The lower yoke closes the magnetic path between the three limbs of a 50 Hz transformer core, whose idle loss may reach 6 kW, and carries 0.135 Wb at peak in oil of up to 95 °C. From its middle, the limbs rise at x = 0 and ±630 mm, stacked in widths of 330, 310, 290, 260, 230, 190 and 140 mm out to total depths of 80, 138, 176, 218, 250, 280 and 308 mm; the outer ones end in 45° mitres and the middle one in a 90° point at the yoke's mid-height, with joints that alternate by 5 mm either way. Clamps press on its front and rear, feet carry it 165 mm below its middle at x = ±630 mm, 24 mm studs cross at x = ±830 mm, and 200 a year are needed.

Low idle loss asks for thin sheet with the flux along its grain. I shear 0.27 mm grain-oriented strip with straight cuts and stack it; the clamps hold it together.

The yoke repeats the limbs' seven widths and depths, so the flux keeps its section round the corner. That is 83,300 mm² gross, about 80,000 mm² of iron, and 0.135 / 0.080 = 1.69 T.

Both ends are cut at 45°, where the flux turns from one sheet's grain into the next one's. A 90° notch in the upper edge takes the middle limb's point down to mid-height. The cuts shift by 5 mm either way, so yoke and limb sheets overlap by 10 mm and the flux can cross from sheet to sheet instead of jumping a straight gap. That needs a shift that changes every sheet or two, so I stack two sheets one way and two the other, right through the yoke. Shifted half a packet at a time, the sheets would lie in books 7 to 40 mm thick. The thickest would hold some 140 sheets, too many for the flux to cross within a 10 mm lap, and the idle loss would rise.

The limbs must follow sheet for sheet. I ask their designer to stack them two and two as well, counted from the middle pair, which is long in the yoke and so short in the limbs.

There are no bolt holes to narrow the iron. The longest sheets measure 1600 mm and end 18 mm short of the studs.

The part in FreeCAD (millimetres):

```python
"""Core yoke."""

import FreeCAD as App
import Part
from FreeCAD import Vector

SIDES = (-1, 1)
PACKETS = ((330, 40), (310, 69), (290, 88), (260, 109), (230, 125), (190, 140), (140, 154))
LIMB_PITCH = 630
CORE_LAP = 10  # of one sheet over the next at each mitre
SHEET_T = 0.27 / 0.96  # with its coating, as it lies in the stack


def packets(outline):
    """A stepped stack of sheets that lie square to y, two shifted one way and two the other; outline gives a sheet's corners (x, z) from its half width and the shift of its joints."""
    faces = [0] + [half for _, half in PACKETS]
    books, shift = [], CORE_LAP / 2
    for (width, end), start in zip(PACKETS, faces):
        count = round((end - start) / (2 * SHEET_T))
        book = (end - start) / (count if start else count - 0.5)  # the middle two sheets lie astride y = 0
        tops = [end - k * book for k in reversed(range(count))]
        for y, top in zip([start] + tops, tops):
            corners = outline(width / 2, shift)
            for s in SIDES:
                points = [Vector(x, s * y, z) for x, z in corners]
                sheet = Part.Face(Part.makePolygon(points + points[:1]))
                books.append(sheet.extrude(Vector(0, s * (top - y), 0)))
            shift = -shift
    return books[0].multiFuse(books[1:])


def make_yoke():
    """Mitred at both ends and notched for the middle limb; the windows lie above it."""
    p = LIMB_PITCH
    return packets(lambda w, s: [(-p - w - s, -w), (p + w + s, -w), (p - w + s, w), (w - s, w), (0, s), (s - w, w), (w - p - s, w)])


result = make_yoke()
Part.show(result)
```
